Electronics and battery of an underwater vehicle hang on one carrier inside a tube of 100 mm bore. Datum: tube axis; mm back from the front disc.
- Held between two discs 200 apart and 3 thick, through slots 8.4 x 3.4, at ±41 across, just above the axis.
- On top, M2.5 standoffs with 3 mm studs: computer ±24.5 at 45.5 and 103.5; power board ±34 at 114 and 194.
- Below: battery 66 wide, from 4 to 149, 740 g, with 15 mm straps at 22 and 130. Its stop, 50 wide, hangs through at 151 to 154 on M3 screws at ±17, 145.
- Below: four speed controllers, 14 x 28, at ±14 and ±30, from 168 to 196; they need cooling. Their wires rise to the power board at 157, and the battery's plug at 178 on the centreline.
- Dry. 500 a year.

The speed controllers decide the material: stuck to a sheet of aluminium, they spread their heat into it. I take 3 mm 5052, laser-cut, with the threads tapped in a jig. Three millimetres also take the standoffs' studs in full.

The sheet lies with its underside on the axis, where the tube is widest. At 94 mm its upper corners reach radius 47.1 and clear the bore by 2.9 mm. Two tabs at each end, 8 mm wide and 2.6 long, enter the discs' slots and stay just below their faces, so the tray needs no screws of its own there.

One cross window, 79 x 16 mm, passes both the controllers' wires and the battery's stop, and ends 1.5 mm ahead of the controllers, which keep their full 28 mm of contact. A small window behind it passes the battery's plug. Four slots take the straps. Three more windows under the boards save weight.

CAD program (CadQuery, mm):

```python
"""Tray. Aluminium, to spread the speed controllers' heat.
y runs back, with the front disc's rear face, the brief's zero, at y = 58; z = 0 is the tube's axis"""

import cadquery as cq

LEAD_IN = 0.5
RING_T = 7
TUBE_LEN = 272
FLANGE_LIP = 5
SPIGOT_LEN = 23
TUBE_Y = RING_T + FLANGE_LIP
CAP_Y = TUBE_Y + TUBE_LEN + FLANGE_LIP
DISC_T = 3
FRONT_DISC_Y = 55
REAR_DISC_Y = CAP_Y - FLANGE_LIP - SPIGOT_LEN - DISC_T
TRAY_Y = (FRONT_DISC_Y + DISC_T, REAR_DISC_Y)
TRAY_W, TRAY_T, TAB_X, TAB_W, TAB_PLAY = 94, 3, 41, 8, 0.4
BATTERY_SIZE = (66, 145, 36)
BATTERY_Y = 62
STRAP_Y = (80, 188)
STRAP_W = 15
STOP_ANGLE, STOP_PAD, STOP_SCREWS, STOP_GAUGE = (15, 3), (50, 8, 2), 34, 9  # padded stop behind the pack, of angle 15 x 15 x 3
STOP_Y = BATTERY_Y + BATTERY_SIZE[1] + STOP_PAD[2] + STOP_ANGLE[1]
COMPUTER_SIZE, COMPUTER_Y, COMPUTER_HOLES, COMPUTER_EDGE = (56, 85), 80, (49, 58), 3.5  # Raspberry Pi pattern
POWER_Y = 212
POWER_HOLES = (68, 80)
XT60_Y = 236
TRAY_WINDOWS = ((0, 80, 44, 26), (0, 132.5, 66, 44), (0, 183, 44, 24), (0, 216.5, 79, 16), (0, XT60_Y + 1, 11, 20))  # x, y, width, length
SIDES = (1, -1)


def grid(width, length, x=0, y=0):
    return [(x + i * width / 2, y + k * length / 2) for k in (-1, 1) for i in SIDES]


STOP_PATTERN = [(x, STOP_Y - STOP_GAUGE) for x in (-STOP_SCREWS / 2, STOP_SCREWS / 2)]
COMPUTER_PATTERN = grid(*COMPUTER_HOLES, y=COMPUTER_Y + COMPUTER_SIZE[1] - COMPUTER_EDGE - COMPUTER_HOLES[1] / 2)
POWER_PATTERN = grid(*POWER_HOLES, y=POWER_Y)


def rounded_plate(places, width, length, radius):
    return (
        cq.Workplane("XY")
        .pushPoints(places)
        .rect(width, length)
        .extrude(TRAY_T)
        .edges("|Z")
        .fillet(radius)
    )


middle, length = sum(TRAY_Y) / 2, TRAY_Y[1] - TRAY_Y[0]

tray = cq.Workplane("XY").moveTo(0, middle).rect(TRAY_W, length).extrude(TRAY_T)
tray = tray.union(
    rounded_plate([(-TAB_X, middle), (TAB_X, middle)], TAB_W, length + 2 * (DISC_T - TAB_PLAY), LEAD_IN)
)
for x, y, width, long in TRAY_WINDOWS:
    tray = tray.cut(rounded_plate([(x, y)], width, long, TRAY_T))

tray = (
    tray.pushPoints([(side * (BATTERY_SIZE[0] + TRAY_T) / 2, y) for y in STRAP_Y for side in SIDES])
    .slot2D(STRAP_W + TRAY_T, TRAY_T, 90)
    .cutBlind(TRAY_T)
    .pushPoints(COMPUTER_PATTERN + POWER_PATTERN)
    .circle(2.5 / 2)
    .cutBlind(TRAY_T)
    .pushPoints(STOP_PATTERN)
    .circle(3 / 2)
    .cutBlind(TRAY_T)
)

result = tray
```
